Your part is the wheel that a motor's worm drives in a small gearbox. The worm is brass, single start, right-handed, with a pitch diameter of 8.4 mm and module 0.7. It turns at 7,000 rpm, 16.45 mm from the wheel's axis, and the ratio must be 35:1.

The wheel hands its torque to a steel pinion below it: 17 teeth, module 0.7, 10 mm long. Measured from the pinion's lower end, the wheel may reach from 5 to 12.4 mm, and the worm's axis lies at 9.2 mm. A fixed 3 mm pin runs up through both. A stall puts 25 N on the wheel's teeth, and 0.3 N m passes to the pinion. It runs greased, warm and in both directions. Low friction matters, as the motor is small. 100,000 a year, please.

Sliding contact at 7,000 rpm calls for a material that runs well on brass. Acetal does, and 25 N on a 6 mm face of module 0.7 is about 16 MPa at the tooth root, which it can bear.

The blank is injection moulded with a plain rim. The 35 teeth are then hobbed at the worm's lead angle of 4.8 degrees, so the mould needn't unscrew and the teeth run true.

The pinion's own teeth serve as the spline. They enter 3.8 mm into the hub, with each tooth space 0.06 mm tight, and stop on a floor. The mouth is flared to start the press. At 0.3 N m the spline shares 50 N among 17 teeth.

A ring-shaped recess in each face leaves a 2.4 mm web. The hub is then about 1.6 mm thick outside the pinion's teeth, and 1.15 mm at the flared mouth. The rim is 3.15 mm thick as moulded, and 1.6 mm under the teeth once they are cut. So the blank doesn't shrink quite evenly, as its rim shrinks more than the thin parts of the hub; it is the hobbing afterwards that makes the teeth run round.

The model, in CadQuery:

```python
"""Worm wheel. Right-handed wheel, splined on its steel pinion; its teeth are hobbed into the moulded rim, and bear 11 MPa at the rated torque.
z = 0 is the wheel's underside, 6.2 mm above the pinion's lower end."""

import math
import cadquery as cq

MODULE = 0.7
PINION_TEETH = 17
WHEEL_TEETH = 35
BACKLASH = 0.12
WORM_D = 8.4
LEAD_ANGLE = math.degrees(math.atan(MODULE / WORM_D))
AXLE_Z = 38
PINION_Z, WHEEL_W, WHEEL_BACKLASH, SPLINE_GRIP = 28.8, 6, 0.06, 0.12
WHEEL_HUB_D, WHEEL_RIM_D, WHEEL_WEB = 16.4, 19.6, 2.4
WHEEL_RISE = AXLE_Z - WHEEL_W / 2 - PINION_Z               # the worm wheel's underside above the pinion's
PIN_D = 3
BUSH_L = 10


def tan(degrees):
    return math.tan(math.radians(degrees))


def polar(r, degrees):
    return r * math.cos(math.radians(degrees)), r * math.sin(math.radians(degrees))


def gear_outline(teeth, backlash=BACKLASH):
    """20 degree involute teeth, the first on +X."""
    pitch = MODULE * teeth / 2
    base, root, tip = pitch * math.cos(math.radians(20)), pitch - 1.25 * MODULE, pitch + MODULE

    def half_tooth(r):
        roll = math.acos(min(base / r, 1))
        return math.degrees((math.pi * MODULE - backlash) / (4 * pitch) + tan(20) - math.radians(20) - math.tan(roll) + roll)

    foot = max(root + 0.25 * MODULE, base)
    middle = (foot + tip) / 2
    outline = cq.Workplane("XY").moveTo(*polar(foot, -half_tooth(foot)))
    for k in range(teeth):
        at, ahead = k * 360 / teeth, (k + 1) * 360 / teeth
        outline = (
            outline
            .threePointArc(polar(middle, at - half_tooth(middle)), polar(tip, at - half_tooth(tip)))
            .lineTo(*polar(tip, at + half_tooth(tip)))
            .threePointArc(polar(middle, at + half_tooth(middle)), polar(foot, at + half_tooth(foot)))
            .lineTo(*polar(root, at + half_tooth(foot)))
            .lineTo(*polar(root, ahead - half_tooth(foot)))
            .lineTo(*polar(foot, ahead - half_tooth(foot)))
        )
    return outline.close()


twist = math.degrees(WHEEL_W * tan(LEAD_ANGLE) / (MODULE * WHEEL_TEETH / 2))
spline, recess = gear_outline(PINION_TEETH, BACKLASH + SPLINE_GRIP), (WHEEL_W - WHEEL_WEB) / 2

wheel = gear_outline(WHEEL_TEETH, WHEEL_BACKLASH).twistExtrude(WHEEL_W, twist)

trench = (
    cq.Workplane("XZ")
    .polyline([(WHEEL_HUB_D / 2, 0), (WHEEL_RIM_D / 2, 0), (WHEEL_RIM_D / 2 - 0.1, recess), (WHEEL_HUB_D / 2 + 0.1, recess)])
    .close()
    .revolve(360, (0, 0, 0), (0, 1, 0))
    .faces(">Z").edges().fillet(0.5)
)
wheel = wheel.cut(trench).cut(trench.mirror("XY", (0, 0, WHEEL_W / 2)))

# spline with a flared mouth; the pinion stops on its floor
mouth = cq.Solid.makeLoft([spline.val().scale(1.06), spline.val().moved(cq.Location((0, 0, 0.6)))], True)
wheel = wheel.cut(cq.Workplane(obj=mouth))
wheel = wheel.cut(spline.extrude(BUSH_L - WHEEL_RISE - 0.6).translate((0, 0, 0.6)))

result = wheel.cut(cq.Workplane("XY").circle((PIN_D + 0.4) / 2).extrude(WHEEL_W))
```
